In a folding two-blade propeller, each blade swings on a bush between the hub below and this piece above. With the motor shaft as datum, the two M5 blade bolts stand 28 mm to either side. Their bushes, 8 mm across, end level with a central hub block 31 mm long and 18 mm wide, and the part rests on all three. A slippery washer 22 mm across lies over each blade root and needs backing over its whole face. At 4,000 rpm each blade pulls outward with about 2 kN, of which about half reaches this end of its bolt. It flies in rain and spray mist. The yearly need is 4,000.

The two blades pull in opposite directions, so a straight strip from bolt to bolt cancels the forces within itself. Without it each bolt would stand as a cantilever out of the hub.

I cut it by laser from 2.5 mm 7075-T6 sheet, 78 mm long with round ends. The width of 22 mm matches the washers, so they are backed right to their edges. The weakest section is beside a bolt hole: (22 - 5.3) x 2.5 = 42 mm². At 1 kN that is 24 MPa, and even the full 2 kN would give only 48 MPa.

The two 5.3 mm holes are drilled, not lasered, because they hold the bolts 56 mm apart and so affect balance. Tumbling takes off the burrs before anodising.

The part in build123d (millimetres):

```python
"""Hub bridge."""

import math
from build123d import *

def tan(degrees):
    return math.tan(math.radians(degrees))


PIVOT_R = 28
BRIDGE_T = 2.5
BRIDGE_W = 22
BRIDGE_HOLE = 5.3


def rod(d, start, end, mode=Mode.ADD, d_end=None):
    """A cylinder or cone from point to point."""
    start, end = Vector(start), Vector(end)
    plane, length = Plane(start, z_dir=end - start), (end - start).length
    add(Solid.make_cone(d / 2, d_end / 2, length, plane) if d_end else Solid.make_cylinder(d / 2, length, plane), mode=mode)


def posts(places, d, z0, z1, draft=0, mode=Mode.ADD):
    """Upright bosses, d across at z0, that widen toward z1 by the draft."""
    for x, y in places:
        rod(d, (x, y, z0), (x, y, z1), mode, draft and d + 2 * abs(z1 - z0) * tan(draft))


def holes(places, d, z0, z1, draft=0):
    posts(places, d, z0, z1, draft, Mode.SUBTRACT)


PIVOTS = [(PIVOT_R, 0), (-PIVOT_R, 0)]

with BuildPart() as part:
    with BuildSketch():
        SlotCenterToCenter(2 * PIVOT_R, BRIDGE_W)
    extrude(amount=BRIDGE_T)
    holes(PIVOTS, BRIDGE_HOLE, 0, BRIDGE_T)

result = part.part
```
